This part closes a small gearbox from above and holds the upper ends of its axles. Datum: output shaft's axis, at the rim of the housing; x right, y rearward, z up, in mm.

- Housing: round, centre (0, 9.7), inner radius 22.5, outer 23.8. Its 4.6 bosses for 2.3 screws are at (14.9, 24.6), (−19.7, 2.5) and (14.9, −5.1).
- Two fixed steel pins, 2 across, at (0, 19.4) and (9.7, 9.7), end at z 1.3. The gears on them end at z −5.1 and −1.9.
- Output shaft: 6 across where it leaves. A spring, a 12 mm washer and a clip turn with it, up to z 6.4. The clip must stop the shaft when someone pulls it up with some 15 N.
- The toy's crown begins at z 11.1 over the shaft, and its inside curves down to z 2.6 over the housing's rear edge.

A knock puts 45 N sideways on the shaft's upper bearing. The teeth are greased. 50,000 a year.

The cover must keep three axles parallel, so all three bores are formed by one mould half. It is moulded in ABS; the shaft turns slowly, and 45 N on a bore of 6.12 by 3.4 mm is only 2.2 MPa. Some greases crack ABS that is under stress, as it is at the screws, so the teeth get a grease that its maker clears for ABS.

A spigot with 0.08 mm of play centres the 1.6 mm plate in the housing. It is cut away round the three screw bosses.

A turret rises over spring and washer, with an inside radius of 7.2 mm or more. Its ceiling is 0.3 mm above the clip, so a pull on the shaft ends there and not in the gears. The bearing goes on upward to z 10.1, which leaves 1 mm under the crown. The plate's rear edge has 1 mm too.

The pins enter blind bores of 2.08 mm with a chamfered mouth, which eases assembly. Their bosses reach down to 0.3 mm above the gears and so limit the gears' end play.

CAD program (CadQuery, mm):

```python
"""Gearbox cover. Its z = 0 lies 79.7 mm below the housing's rim, where the brief has its datum; x and y are the same."""

import math
import cadquery as cq


def sin(degrees):
    return math.sin(math.radians(degrees))


def cos(degrees):
    return math.cos(math.radians(degrees))


def tan(degrees):
    return math.tan(math.radians(degrees))


def polar(radius, degrees, about=(0, 0)):
    return about[0] + radius * cos(degrees), about[1] + radius * sin(degrees)


THIN_WALL = 1.6  # inner housings
RIB, ROOT_R = 1.2, 0.6
DRAFT = 1
FINE_DRAFT = 0.5  # ribs and bores
BOSS_D = 4.6
CLEAR_D = 2.7
MODULE = 0.5
PINION_TEETH = 10
WHEEL_TEETH = 45
CENTRES = MODULE * (PINION_TEETH + WHEEL_TEETH) / 2  # the bearings' play opens it by 0.19 at most, which leaves a contact ratio of 1.2
SPREAD = CENTRES * cos(45)
BOX_AT = (0, SPREAD)
FIRST_AT, SECOND_AT = (polar(SPREAD, angle, BOX_AT) for angle in (90, 0))
MOTOR_Z = 62  # the motor's front, under the gearbox's floor
FLOOR_Z = MOTOR_Z + THIN_WALL
WHEEL_T = 2.5
CLUSTER_L = 9.5
FIRST_Z = FLOOR_Z + 1.5
SECOND_Z = FIRST_Z + WHEEL_T + 0.7
PIN_D, PIN_L, PIN_Z, PIN_BOSS_D = 2, 20, MOTOR_Z - 1, 3.9
SHAFT_PLAY = 0.12
END_PLAY = 0.3
SEAT_D = 6
DISC_Z = SECOND_Z + WHEEL_T + 0.7
DISC_T = 2.6
OUTPUT_Z, OUTPUT_T = DISC_Z + DISC_T + 0.1, 3
CLUTCH_SPRING = dict(wire=0.8, outer=10.5, active_coils=3, free_length=11.6, fitted_length=6.6)  # 7.6 N, on a greased slip clutch that gives way near 50 mN m
WASHER_Z, WASHER_T = OUTPUT_Z + OUTPUT_T + CLUTCH_SPRING["fitted_length"], 1.6
CLIP_T = 0.7
CLIP_Z = WASHER_Z + WASHER_T
BOX_R, BOX_RIM = 22.5, 1.3  # inside, and its wall at the top
COVER_Z = SECOND_Z + CLUSTER_L + 1.9
TURRET_R, TURRET_Z = 7.2, CLIP_Z + CLIP_T + END_PLAY  # its ceiling stops the clip when the shaft is pulled up
BEARING_L = 3.4
COVER_SCREWS = [polar(21, angle, BOX_AT) for angle in (45, 200, 315)]


def taper(d, root, tip, draft=FINE_DRAFT, at=((0, 0),)):
    """A round boss, or the hole of a core pin, along z: d across at its tip and wider toward its root."""
    length = abs(tip - root)
    cone = cq.Solid.makeCone(
        d / 2 + length * tan(draft), d / 2, length, cq.Vector(0, 0, root), cq.Vector(0, 0, 1 if tip > root else -1)
    )
    return cq.Workplane("XY").pushPoints(list(at)).eachpoint(lambda loc: cone.moved(loc))


def bore(d, z, length, at=(0, 0)):
    """A straight bore from z upward, with its mouth chamfered."""
    hole = cq.Workplane("XY", origin=(*at, z)).circle(d / 2).extrude(length)
    return hole.union(lead_in(d, z, 1, at=at))


def lead_in(d, z, way, size=0.3, at=(0, 0)):
    """Chamfers the mouth at z of a bore that goes on upward (1) or downward (-1)."""
    return taper(d - 0.2, z - way * 0.1, z + way * (size + 0.1), 45, [at])


top, spigot = COVER_Z + THIN_WALL, BOX_R - 0.08
cover = (
    cq.Workplane("XZ", origin=(*BOX_AT, 0))
    .polyline([
        (spigot - RIB, COVER_Z),
        (spigot - RIB + 0.1, COVER_Z - 1.2),
        (spigot - 0.3, COVER_Z - 1.2),
        (spigot, COVER_Z - 0.8),
        (spigot, COVER_Z),
    ])
    .close()
    .revolve(360, (0, 0, 0), (0, 1, 0))
    .cut(taper(BOSS_D + 0.4, COVER_Z - 2, COVER_Z, at=COVER_SCREWS))
    .union(taper(2 * (BOX_R + BOX_RIM), COVER_Z, top, DRAFT, [BOX_AT]))
    .cut(taper(CLEAR_D, top + 1, COVER_Z - 1, at=COVER_SCREWS))
)

# Turret over the clutch, with the shaft's upper bearing
cover = (
    cover.union(taper(2 * (TURRET_R + THIN_WALL), COVER_Z + 1, TURRET_Z + THIN_WALL, DRAFT))
    .edges(cq.selectors.BoxSelector((-10, -10, top - 0.1), (10, 10, top + 0.1), boundingbox=True))
    .fillet(ROOT_R)
    .cut(taper(2 * TURRET_R, COVER_Z - 2, TURRET_Z, DRAFT))
    .edges(cq.selectors.BoxSelector((-10, -10, TURRET_Z - 0.1), (10, 10, TURRET_Z + 0.1), boundingbox=True))
    .fillet(ROOT_R)
    .union(taper(SEAT_D + 3, TURRET_Z + 1, TURRET_Z + BEARING_L, DRAFT))
    .cut(bore(SEAT_D + SHAFT_PLAY, TURRET_Z, BEARING_L))
)

for at, z in ((FIRST_AT, FIRST_Z + CLUSTER_L + END_PLAY), (SECOND_AT, SECOND_Z + CLUSTER_L + END_PLAY)):
    cover = (
        cover.union(taper(PIN_BOSS_D, COVER_Z + 1, z, at=[at]))
        .union(taper(PIN_BOSS_D, COVER_Z + 1, PIN_Z + PIN_L + END_PLAY + RIB, at=[at]))
        .cut(bore(PIN_D + 0.08, z, PIN_Z + PIN_L + END_PLAY - z, at))
    )

result = cover
```
